Between the two inner doors of a freezer a 12 mm square steel bar crosses the opening. This part holds one end of it to the chamber's wall, which is 1 mm stainless sheet. One is needed at each end, 3,000 a year.

Measure from the wall's face and the bar's rear face. The bar has a 4.5 mm hole, 15 mm from the wall and at mid-height, for an M4 x 16 screw put in from the front. Nobody can reach behind it with a spanner.

Inner doors close above and below, 9 mm from the bar's centreline. Sample racks pass 23 mm from the wall, and a shelf begins 33 mm behind the bar. A rack that knocks the bar may load each end with 100 N, forwards or backwards. It is -80 °C there, and the chamber is washed and wiped with ethanol.

An L of 2 mm 304 does this: one leg is welded to the wall, the other stands in behind the bar. Both legs are 22 mm long, so the lug stays 1 mm clear of the racks and 11 mm short of the shelf. It is 14 mm wide, which leaves 2 mm to the door above and below.

The screw needs a captive thread. A 5.4 mm hole, 15 mm from the wall, takes a clinched M4 nut on the leg's rear. This must be the hardened stainless kind made for stainless sheet: a common 304 nut is no harder than the lug, so it would not bite and could turn with the screw. The nut's 7.9 mm body has 3 mm of steel on each side and stays clear of the bend.

A 100 N knock bends the standing leg near the wall: 100 × 13 mm / 9.3 mm³ = 139 MPa, below the 210 MPa proof stress. In 1.5 mm sheet it would reach about 250 MPa and stay bent. The blank is laser-cut and takes one bend, at a radius of one thickness.

CAD program (build123d, mm):

```python
"""Bar lug."""

from build123d import *

RIGHT = (1, 0, 0)
UP = (0, 0, 1)
CUT = Mode.SUBTRACT
LUG = 22
LUG_T = 2
LUG_HOLE = 15
BAR_LUG_W = 14


def facing(point, way):
    return Plane(point, z_dir=way).location


def about(middle, size):
    return middle - size / 2, middle + size / 2


def rods(d, points, way, length, mode=Mode.ADD):
    with Locations(*[facing(p, way) for p in points]):
        Cylinder(d / 2, length, align=(Align.CENTER, Align.CENTER, Align.MIN), mode=mode)


def holes(d, points, way, depth=6):
    rods(d, points, way, depth, CUT)


def folded(plane, corners, t, span, radius=None):
    """Sheet that lies left of a line of corners, bent at a radius of one thickness."""
    r, points, sign = radius or t, [Vector(p) for p in corners], sum(plane.z_dir)
    left = [Vector(UP).cross(b - a).normalized() for a, b in zip(points, points[1:])]
    with BuildSketch(plane.offset(sign * span[0])) as section:
        with BuildLine():
            for depth in (0, t):
                arc = [points[0] + left[0] * depth]
                for p, a, b in zip(points[1:], left, left[1:]):
                    start, bend = arc[-1], r + t if a.cross(b).Z > 0 else -r
                    centre = p + (a + b) * (bend / (1 + a.dot(b)))
                    arc = [centre - n * (bend - depth) for n in (a, (a + b).normalized(), b)]
                    Line(start, arc[0])
                    ThreePointArc(*arc)
                Line(arc[-1], points[-1] + left[-1] * depth)
            for k in (0, -1):
                Line(points[k], points[k] + left[k] * t)
        make_face()
    extrude(section.sketch, span[1] - span[0], dir=plane.z_dir * sign)


width = BAR_LUG_W

with BuildPart() as lug:
    folded(Plane.XY, [(0, LUG), (0, 0), (LUG, 0)], LUG_T, about(0, width))
    holes(5.4, [(0, LUG_HOLE, 0)], RIGHT)

result = lug.part
```
